Each stator tooth of a servo motor needs an insulating former at its rear end, which guides the coil and supports the connection board. Datum: the core's end face is z = 0, x is the radius from the motor's axis, and y = 0 is the tooth's middle.

- Tooth: 10 mm wide, from a shoe at x = 43 to a yoke at x = 52.5, lined with 0.18 mm paper. The core is 40 mm long, and a similar former enters from its other end.
- Coil: 37 turns of 0.95 mm wire, up to 7 mm deep. Neighbouring teeth stand at 30°.
- Two terminal pins, 1.2 x 10 mm, at (52.7, ±4.2), with their feet at z = 3. The wire is wrapped and soldered on them below the board.
- Board: 1.6 mm thick, near face at z = 10, with a 2 mm hole at (52.9, 0) to hold it by.
- Stay between x = 42 and radius 56 mm.
- 155 °C in service; 240,000 a year.

The material sees 155 °C and a soldering iron beside it, so I mould it in PPS with 40 % glass.

Skirts 16 mm long reach into the slots beside the tooth. With the opposite former they cover 32 of the 40 mm; the paper insulates the rest. A rounded saddle 1.6 mm thick carries the wire over the core's edge. The cheeks are 10 mm high, above the coil's 8.6 mm, and widen from 22.4 mm at the shoe to 26.6 mm at the yoke, as the slot does.

Behind the outer cheek, two posts 6.5 mm high hold the pins. Above them the moulding is notched so that the wire can be wrapped. The pin holes are only 0.01 mm tight, because PPS bears little strain.

A third post, 10 mm high, supports the board. Its 1.6 mm peg passes through the board and is heat-formed into a 3.2 mm head.

The part in build123d (millimetres):

```python
"""Rear bobbin. With posts for the two terminal pins, and a pointed peg that leads the connection board onto them and is heat-staked over it."""

import functools
import math
from build123d import *

DRAFT, CORE_DRAFT = 1, 2.5
TOOTH_W = 10
SHOE_X = 43
YOKE_X = 52.5
LINER_T = 0.18
BOBBIN_WALL, BOBBIN_PLAY, BOBBIN_SADDLE, BOBBIN_H, BOBBIN_SKIRT = 1.4, LINER_T + 0.02, 1.6, 10, 16
BOBBIN_W = (22.4, 26.6)  # inner and outer cheek
PEG_X, PEG_D, PEG_POST, PEG_HEAD, PEG_HEAD_H, PEG_POINT = 52.9, 1.6, 3, 3.2, 0.7, (0.8, 0.8)
TERMINAL_AT, TERMINAL_D, TERMINAL_L, TERMINAL_FOOT = (52.7, 4.2), 1.2, 10, 3  # a pin for each end of the coil
TERMINAL_POST, TERMINAL_POST_H, TERMINAL_NOTCH, TERMINAL_TIGHT = 3.1, 6.5, 3.6, 0.01  # PPS bears little strain; the pin's knurled foot is pressed in hot
BOARD_T = 1.6
TERMINALS = [(TERMINAL_AT[0], side * TERMINAL_AT[1]) for side in (1, -1)]
STANDING = (Align.CENTER, Align.CENTER, Align.MIN)


def lean(length, angle=CORE_DRAFT):
    """What a drafted wall loses over its length."""
    return abs(length) * math.tan(math.radians(angle))


def outline(points, plane=Plane.XY):
    """A closed sketch through (u, v) or (u, v, corner radius)."""
    corners = [p[:2] for p in points]
    if sum(a[0] * b[1] - a[1] * b[0] for a, b in zip(corners, corners[1:] + corners[:1])) < 0:
        corners.reverse()
    with BuildSketch(plane) as shape:
        Polygon(*corners, align=None)
        for u, v, radius in (p for p in points if len(p) == 3):
            fillet(shape.vertices().sort_by_distance((u, v, 0))[0], radius)
    return shape.sketch


def drafted(shape, height, angle, edge=0):
    """A prism that narrows from a level sketch toward -z, where its edge may be rounded."""
    with BuildPart() as prism:
        extrude(shape, amount=height, taper=angle)
        if edge:
            fillet(prism.edges().group_by(Axis.Z)[-1], edge)
        mirror(about=Plane.XY.offset(shape.vertices()[0].Z), mode=Mode.REPLACE)
    return prism.part


@functools.cache
def bobbin_half():
    """Skirts below the core's end face at z = 0; saddle and cheeks above it."""
    inner, outer = BOBBIN_W[0] / 2, BOBBIN_W[1] / 2
    shoe, yoke, tooth = SHOE_X + BOBBIN_PLAY, YOKE_X - BOBBIN_PLAY, TOOTH_W / 2 + BOBBIN_PLAY
    near, far, flank = SHOE_X + BOBBIN_WALL, YOKE_X - BOBBIN_WALL, TOOTH_W / 2 + BOBBIN_WALL
    with BuildPart() as bobbin:
        skirt = outline([(shoe, tooth, 0.4), (yoke, tooth, 0.4), (yoke, outer), (far, outer), (far, flank), (near, flank), (near, inner), (shoe, inner)])
        add(drafted(skirt, BOBBIN_SKIRT, DRAFT / 2))
        mirror(about=Plane.XZ)
        extrude(outline([(-flank, 0), (flank, 0), (flank - 0.05, BOBBIN_SADDLE, BOBBIN_WALL), (0.05 - flank, BOBBIN_SADDLE, BOBBIN_WALL)],
                        Plane.YZ.offset(SHOE_X + BOBBIN_WALL / 2)), amount=far - SHOE_X)
        with BuildSketch():
            for x, width in zip((shoe, far), BOBBIN_W):
                with Locations((x, 0)):
                    Rectangle(BOBBIN_WALL - BOBBIN_PLAY, width, align=(Align.MIN, Align.CENTER))
        extrude(amount=BOBBIN_H, taper=DRAFT)
    return bobbin.part


staked = True  # draws the peg's head as formed over the board; False gives the part as moulded, with the pointed peg

with BuildPart() as bobbin:
    add(bobbin_half())
    with BuildSketch(Plane.XY.offset(TERMINAL_POST_H)):  # notches for the wire
        with Locations(*TERMINALS):
            Rectangle(2 * TERMINAL_POST, TERMINAL_NOTCH)
    extrude(amount=BOBBIN_H, taper=-CORE_DRAFT, mode=Mode.SUBTRACT)
    with Locations(*TERMINALS):
        Cone(TERMINAL_POST / 2, TERMINAL_POST / 2 - lean(TERMINAL_POST_H, DRAFT), TERMINAL_POST_H, align=STANDING)
    with Locations(*[(x, y, TERMINAL_FOOT) for x, y in TERMINALS]):
        Cylinder((TERMINAL_D - TERMINAL_TIGHT) / 2, TERMINAL_L, align=STANDING, mode=Mode.SUBTRACT)
    with Locations((PEG_X, 0)):
        Cone(PEG_POST / 2, PEG_POST / 2 - lean(BOBBIN_H, DRAFT), BOBBIN_H, align=STANDING)
    with Locations((PEG_X, 0, BOBBIN_H)):
        Cylinder(PEG_D / 2, BOARD_T, align=STANDING)
    with Locations((PEG_X, 0, BOBBIN_H + BOARD_T)):
        if staked:
            Cylinder(PEG_HEAD / 2, PEG_HEAD_H, align=STANDING)
        else:
            shank = PEG_HEAD_H * (PEG_HEAD / PEG_D) ** 2 - PEG_POINT[1] / 2
            Cylinder(PEG_D / 2, shank, align=STANDING)
            with Locations((0, 0, shank)):
                Cone(PEG_D / 2, PEG_POINT[0] / 2, PEG_POINT[1], align=STANDING)

result = bobbin.part
```
